A robot's forearm is rolled by a pinion shaft and a small motor. One removable housing holds both on the elbow. Datum: the elbow's milled face and the shaft's axis, square to it; "out" is away from the elbow.

- Elbow face: M5 threads at (−42, −45), (43, −45), (53, 36), (−54, 29), (20, 80), (−53, 89); Ø5 dowels at (38, 58) and (−54, 58).
- Shaft: two tapered roller bearings 25 × 47 × 15, from 1 to 16 and from 20 to 35 out. The shaft ends 43 out, with a nut that must stay reachable.
- Motor: 54 mm square, axis at (−20, 56.6), shaft inward, seat 10 out; pilot Ø36 with an O-ring round it, four M4 on Ø62.
- A Ø103 gear wheel turns 5 mm behind the face.
- Thrust along the shaft: 2.4 kN, either way.
- Oil inside, dust and splashes outside. Flange sealant closes the metal faces, and thread locker the screws' threads. Needed: 1,500 a year.

Nothing in this shape is undercut: a flat plate with one tall boss. A gravity die suits that at 1,500 a year, and A356 keeps the elbow light.

The plate is 9 mm thick, with a low pad that brings the motor's seat to 10. The boss rises to 46 mm, 3 mm past the shaft's end, and stays open so that the nut can be tightened. Three M3 threads on Ø56 take a cap.

Both bearing cups press against one 4 mm shoulder between them, which takes the 2.4 kN in either direction. Their seats are bored 0.06 mm under size, so that the cups stay tight in aluminium. They open to opposite sides, so the second set-up must be trued to the first.

Two reamed dowel holes fix the housing on the elbow, because the shaft's pinion must return to the same mesh after service. The M5 screws have flat seats cut into the cast surface.

The part in build123d (millimetres):

```python
"""J4 drive housing."""

import math
from collections import namedtuple
from build123d import *

LEAD_IN, SEAL_LEAD_IN = (0.4, 45), (1.2, 30)  # depth and angle; the second opens wider than an O-ring in its groove
X = Vector(1, 0, 0)
Z = Vector(0, 0, 1)
J4_FACE = 120
CUP_PRESS = 0.06
PITCH = {2.5: 0.45, 3: 0.5, 4: 0.7, 5: 0.8, 6: 1, 8: 1.25, 10: 1.5, 12: 1.75, 16: 2}
CLEAR = {2.5: 2.9, 3: 3.4, 4: 4.5, 5: 5.5, 6: 6.6, 8: 9, 10: 11}
Motor = namedtuple("Motor", "name square flange stator length pilot pcd screw shaft reach key cap plug torque peak grams")
SMALL = Motor("300 W", 54, 6, 56, 78, 36, 62, 4, 8, 25, 0, 53, 13, 0.95, 2.9, (620, 200, 230))
Spur = namedtuple("Spur", "module pinion wheel")
J4_SPUR = Spur(1, 19, 101)
TAPER_BEARING = (25, 47, 15)
TAPER_AT = (121, 140)
J4_CASE_THICK = 10
J4_CASE_HIGH = 46


def tan(degrees):
    return math.tan(math.radians(degrees))


def polar(r, degrees, centre=(0, 0)):
    return centre[0] + r * math.cos(math.radians(degrees)), centre[1] + r * math.sin(math.radians(degrees))


def circle_of(count, d, first=0, centre=(0, 0)):
    return [polar(d / 2, first + 360 * k / count, centre) for k in range(count)]


def level(z, x=0, y=0, way=1):
    """A level plane that looks up (or down, with y reversed)."""
    return Plane((x, y, z), X, Z * way)


def flipped(points):
    """The same places, seen from the other side of their plane."""
    return [(p[0], -p[1], *p[2:]) for p in points]


def outline(points):
    """A face through corners (x, y) or (x, y, radius)."""
    edges, ends = [], []
    if sum(p[0] * q[1] - q[0] * p[1] for p, q in zip(points, [*points[1:], points[0]])) < 0:
        points = points[::-1]
    for k, p in enumerate(points):
        here = Vector(p[:2])
        a, b = ((Vector(points[j % len(points)][:2]) - here).normalized() for j in (k - 1, k + 1))
        r, half = p[2] if len(p) > 2 else 0, math.radians(a.get_angle(b)) / 2
        ends.append((here + a * (r / math.tan(half)), here + b * (r / math.tan(half))))
        if r:
            edges.append(Edge.make_three_point_arc(ends[-1][0], here + (a + b).normalized() * (r / math.sin(half) - r), ends[-1][1]))
    edges += [Edge.make_line(p[1], q[0]) for p, q in zip(ends, ends[1:] + ends[:1]) if (p[1] - q[0]).length > 1e-6]
    return Face(Wire(edges))


def oblong(x0, x1, y0, y1, r=0):
    return [(x0, y0, r), (x1, y0, r), (x1, y1, r), (x0, y1, r)]


def prism(points, high, plane=Plane.XY, draft=0, edge=0):
    """An outline drawn out along the plane's normal, with draft and a rounded far edge."""
    face = outline(points)
    solid = Solid.extrude_taper(face, Z * high, draft) if draft else Solid.extrude(face, Z * high)
    if edge:
        solid = solid.fillet(edge, solid.edges().group_by(Axis.Z)[-1])
    return solid.moved(plane.location)


def turned(profile, plane=Plane.XY):
    """A profile of (radius, z) corners, revolved about the plane's normal."""
    return Solid.revolve(outline(profile).moved(Plane.XZ.location), 360, Axis.Z).moved(plane.location)


def rod(d, z0, z1, plane=Plane.XY, at=(0, 0)):
    return Solid.make_cylinder(d / 2, z1 - z0, Plane((*at, z0))).moved(plane.location)


Bore = namedtuple("Bore", "name plane d deep cored fit", defaults=(0, LEAD_IN))  # fit: the lead-in of a seat, or False
Spigot = namedtuple("Spigot", "name plane d deep rough")
Pocket = namedtuple("Pocket", "name plane points deep")
Holes = namedtuple("Holes", "name plane points d deep kind through", defaults=("drill", False))  # kind: drill, seat, ream or tap


def shifted(plane, at):
    return Plane(plane.from_local_coords((*at, 0)), plane.x_dir, plane.z_dir)


def tapped(name, plane, points, d, deep, through=False):
    return Holes(name, plane, points, d, deep, "tap", through)


def drilled(name, plane, points, d, deep):
    return Holes(name, plane, points, d, deep, "drill", True)


def cutters(f):
    if isinstance(f, Bore):
        if not f.fit:
            return [rod(f.d, -f.deep, 0, f.plane)]
        r, (c, angle) = f.d / 2, f.fit
        return [turned([(0, -f.deep), (r, -f.deep), (r, -c), (r + c * tan(angle), 0), (0, 0)], f.plane)]
    if isinstance(f, Spigot):
        r, c = f.d / 2, LEAD_IN[0]
        return [turned([(r, -f.deep), (f.rough / 2, -f.deep), (f.rough / 2, 0), (r - c, 0), (r, -c)], f.plane)]
    if isinstance(f, Pocket):
        return [prism(f.points, f.deep, f.plane.offset(-f.deep))]
    profile = [(0, 0), (0, -f.deep), (f.d / 2, -f.deep), (f.d / 2, 0)]
    if f.kind == "tap" and not f.through:
        r, z = (f.d - PITCH[f.d]) / 2, -f.deep - 3 * PITCH[f.d]
        profile[1:2] = [(0, z), (r, z), (r, -f.deep)]
    return [turned(profile, shifted(f.plane, at)) for at in f.points]


def machine(features):
    add(Compound([solid for f in features for solid in cutters(f)]), mode=Mode.SUBTRACT)


def j4_case_outline(more=0):
    return [(-61 - more, -65 - more, 50), (62 + more, -65 - more, 50), (62 + more, 50 + more, 24), (18 + more, 97 + more, 14), (-61 - more, 97 + more, 14)]


def motor_screws(motor, centre=(0, 0)):
    return circle_of(4, motor.pcd, 45, centre)


J4_MOTOR_AT = (-20, math.sqrt((J4_SPUR.module * (J4_SPUR.pinion + J4_SPUR.wheel) / 2) ** 2 - 20 ** 2))
J4_CASE_SCREWS, J4_CASE_DOWELS = [(-42, -45), (43, -45), (53, 36), (-54, 29), (20, 80), (-53, 89)], [(38, 58), (-54, 58)]
J4_CAP_SCREWS = circle_of(3, 56, 30)


def j4_boss_outline(more=0):
    return [(-33 - more, -33 - more, 30 + more), (33 + more, -33 - more, 30 + more), (33 + more, 28 + more / 20, 18), (-33 - more, 28 + more / 20, 18)]


def j4_drive_housing_skin(stock=0):
    with BuildPart() as part:
        add(prism(j4_case_outline(), J4_CASE_THICK - 1 + stock, level(-stock), draft=2, edge=2))
        loft([outline(j4_boss_outline(more)).moved(level(z).location) for z, more in ((5, 16), (J4_CASE_HIGH + stock, -0.4 * stock))])
        add(prism(oblong(-27, 27, -27, 27, 6), 5 + stock, level(J4_CASE_THICK - 5, *J4_MOTOR_AT), draft=2))
    return part.part


J4_CASE_CUTS = [
    Bore("inner bearing seat", level(0, way=-1), TAPER_BEARING[1] - CUP_PRESS, TAPER_AT[0] + TAPER_BEARING[2] - J4_FACE),
    Bore("shoulder", level(TAPER_AT[0] + TAPER_BEARING[2] - J4_FACE, way=-1), 41, 5, 0, False),
    Holes("dowels", level(0, way=-1), flipped(J4_CASE_DOWELS), 5, J4_CASE_THICK, "ream", True),
    drilled("screws", level(0, way=-1), flipped(J4_CASE_SCREWS), CLEAR[5], J4_CASE_THICK),
    Bore("outer bearing seat", level(J4_CASE_HIGH), TAPER_BEARING[1] - CUP_PRESS, J4_FACE + J4_CASE_HIGH - TAPER_AT[1]),
    Bore("motor pilot", level(J4_CASE_THICK, *J4_MOTOR_AT), SMALL.pilot, J4_CASE_THICK + 1, 0, SEAL_LEAD_IN),
    tapped("motor screws", level(0, way=-1), flipped(motor_screws(SMALL, J4_MOTOR_AT)), 4, J4_CASE_THICK, True),
    tapped("cap screws", level(J4_CASE_HIGH), J4_CAP_SCREWS, 3, 7),
    Holes("screw seats", level(J4_CASE_THICK + 4), J4_CASE_SCREWS, 9.5, 6, "seat"),
]

with BuildPart() as part:
    add(j4_drive_housing_skin())
    machine(J4_CASE_CUTS)

result = part.part
```
